We need 120 shafts a year, two per vacuum slit valve. Each carries half the gate on a lever that lifts 58 mm, then tilts up to 2.3° toward the seat. Heights are from the lever's pivot.

- Lever: clamps in a 43 mm bore, from 15 above to 45 below.
- Collar: stands on the lever, 11 high, bore 43, with an O-ring at height 19. Its mouth widens from 44.5 to 46 at the top, 30° from the axis. The shaft goes in from above and must hold it down.
- Bellows: 53 mm bore; its fixed mouth is 70 up when shut.
- Gate: socket 148 x 38, 20 deep, floor 152 up, centred 3 behind the axis, corners R16 seatward and R6.5 behind. Six vented M10 screws, pitch 24, 3 seatward, reach 15.5 in. The gate leans back 1.6°.

The gate pushes back with 6.2 kN at height 167. Vacuum is 1e-7 mbar, bake 120 °C.

Bending decides this shaft. At the lever's mouth, 6.2 kN x 152 mm on a 42.95 mm tail gives 942 N m / 7778 mm³ = 121 MPa, before the shoulder's notch effect. That calls for 316LN, which is stronger than plain 316L and still suits vacuum.

The stem above is 46 mm. Tilted 2.3°, it moves 2.8 mm sideways at the bellows' mouth and keeps 0.7 mm of clearance; a 48 mm stem would touch.

A 30° cone between stem and tail presses the collar onto the lever, and an R5 blend softens the step. The tail is plain, with a 1 x 4 mm lead-in so that it enters the O-ring without cutting it.

The head is a T, 144 long and 20 thick, so six screws share the gate's load. Its top leans 1.6° and its unlike corners fit the socket one way only. Head and stem are one piece: a T is cut from plate, the stem turned and the head milled.

The model, in FreeCAD:

```python
"""Shaft. About the pivot."""

import math
import FreeCAD as App
import Part
from FreeCAD import Vector

SIDES = (-1, 1)
PITCH = {3: 0.5, 4: 0.7, 5: 0.8, 6: 1, 8: 1.25, 10: 1.5, 12: 1.75}
CORE = {3: 2.5, 4: 3.3, 5: 4.2, 6: 5, 8: 6.8, 10: 8.5}
POINT = 0.3  # a drill's point, in diameters
PLAY = 0.05
TILT = 2.3
WIND_UP = 0.7  # degrees of the tilt that shafts, levers and frames give under the clamping force
LEAN = TILT - WIND_UP
GATE_ARM = 167
GATE_H = 70
SHAFT_D = 46
TAIL_D = 43
TAIL_L = 44
TAIL_LEAD = (1, 4)
CONE, CONE_R = 30, 5  # the shoulder: degrees from the axis, and its blend into the tail
CENTRE_D = 5  # the centre hole in the tail, of 60 degrees
CENTRE_H = CENTRE_D / 2 / math.tan(math.radians(30))
HEAD_L, HEAD_W, HEAD_H, HEAD_Y, HEAD_ROOT, HEAD_LEAD = 144, 38, 20, -3, 2, 1
HEAD_RADII = (6.5, 16)  # corners behind and seatward: unlike, so that the gate goes on one way round only
GATE_SCREW_PITCH = 24
GATE_SCREW_Y = 3
SHAFT_TAP = 18
GATE_SCREWS = [((i - 2.5) * GATE_SCREW_PITCH, GATE_SCREW_Y) for i in range(6)]
COLLAR_H = 11
LEVER_TOP = 15


def turned(wire):
    """A solid of revolution about z from a closed wire in the XZ plane."""
    return Part.Face(wire).revolve(Vector(0, 0, 0), Vector(0, 0, 1), 360)


def tapped(place, m, depth):
    core, floor = CORE[m] / 2, depth + 2 * PITCH[m]
    outline = [(0, 0), (m / 2, 0), (m / 2, depth), (core, depth), (core, floor), (0, floor + POINT * CORE[m]), (0, 0)]
    return turned(Part.makePolygon([Vector(r, 0, -z) for r, z in outline])).translated(place)


def head_block(length=HEAD_L, width=HEAD_W - PLAY):
    """The head with its top at z = 0."""
    height = HEAD_H + HEAD_ROOT
    block = Part.makeBox(length, width, height, Vector(-length / 2, HEAD_Y - width / 2, -height))
    for side, radius in zip(SIDES, HEAD_RADII):
        corners = [e for e in block.Edges
                   if e.BoundBox.ZLength > HEAD_H and side * (e.CenterOfMass.y - HEAD_Y) > width / 2 - 0.01]
        block = block.makeFillet(radius, corners)
    return block.makeChamfer(HEAD_LEAD, [e for e in block.Edges if e.BoundBox.ZMin > -0.1])


def head_top():
    """The head leans back, so that the clamped gate lies flat on its seat."""
    lean = App.Placement(Vector(0, 0, GATE_ARM), App.Rotation(Vector(1, 0, 0), LEAN))
    return lean * App.Placement(Vector(0, 0, HEAD_H - GATE_H / 2), App.Rotation())


def cone_height(d):
    """Where the shaft's shoulder has that diameter, over the collar's underside."""
    return COLLAR_H - (SHAFT_D - d) / 2 / math.tan(math.radians(CONE))


def stem_section():
    """A plain tail with a lead-in for the collar's O-ring, a blended shoulder that holds the collar on the lever, and a fillet under the head."""
    tail, stem, neck, (across, along) = (TAIL_D - PLAY) / 2, SHAFT_D / 2, GATE_ARM - GATE_H / 2, TAIL_LEAD
    foot = LEVER_TOP + cone_height(2 * tail)
    cone = math.radians(CONE)
    blend = CONE_R * math.tan(cone / 2)

    blend_start = Vector(tail, 0, foot - blend)
    blend_mid = blend_start + Vector(CONE_R * (1 - math.cos(cone / 2)), 0, CONE_R * math.sin(cone / 2))
    blend_end = Vector(tail + blend * math.sin(cone), 0, foot + blend * math.cos(cone))
    root_start = Vector(stem, 0, neck - HEAD_ROOT)
    root_mid = Vector(stem + HEAD_ROOT * (1 - math.sqrt(0.5)), 0, neck - HEAD_ROOT * (1 - math.sqrt(0.5)))
    root_end = Vector(stem + HEAD_ROOT, 0, neck)

    lower = Part.makePolygon([root_end, Vector(0, 0, neck), Vector(0, 0, -TAIL_L), Vector(tail - across, 0, -TAIL_L),
                              Vector(tail, 0, along - TAIL_L), blend_start])
    upper = Part.makePolygon([blend_end, Vector(stem, 0, LEVER_TOP + COLLAR_H), root_start])
    return Part.Wire(lower.Edges + [Part.Arc(blend_start, blend_mid, blend_end).toShape()]
                     + upper.Edges + [Part.Arc(root_start, root_mid, root_end).toShape()])


top = head_top().toMatrix()
below = Part.makeBox(2 * HEAD_L, 2 * HEAD_L, GATE_H, Vector(-HEAD_L, -HEAD_L, GATE_ARM - GATE_H / 2 - GATE_H))
head = head_block().transformed(top).cut(below)
part = head.fuse(turned(stem_section())).removeSplitter()
part = part.cut(Part.makeCone(CENTRE_D / 2, 0, CENTRE_H, Vector(0, 0, -TAIL_L)))

# The head's flanks run out into the stem
tools = []
flank_h = HEAD_H + 2 * HEAD_ROOT
for s in SIDES:
    y = HEAD_Y + s * (HEAD_W - PLAY + SHAFT_D) / 2
    flank = Part.makeBox(2 * SHAFT_D, SHAFT_D, 2 * flank_h, Vector(-SHAFT_D, y - SHAFT_D / 2, -flank_h))
    tools.append(flank.makeFillet(HEAD_ROOT, [e for e in flank.Edges if e.BoundBox.XLength > SHAFT_D]))

for x, y in GATE_SCREWS:
    if abs(x) < SHAFT_D / 2:
        tools.append(tapped(Vector(x, y, 0), 10, SHAFT_TAP))
    else:
        tools.append(Part.makeCylinder(10 / 2, 2 * HEAD_H, Vector(x, y, 0), Vector(0, 0, -1)))  # M10

for tool in tools:
    part = part.cut(tool.transformed(top))

result = part.removeSplitter()
Part.show(result)
```
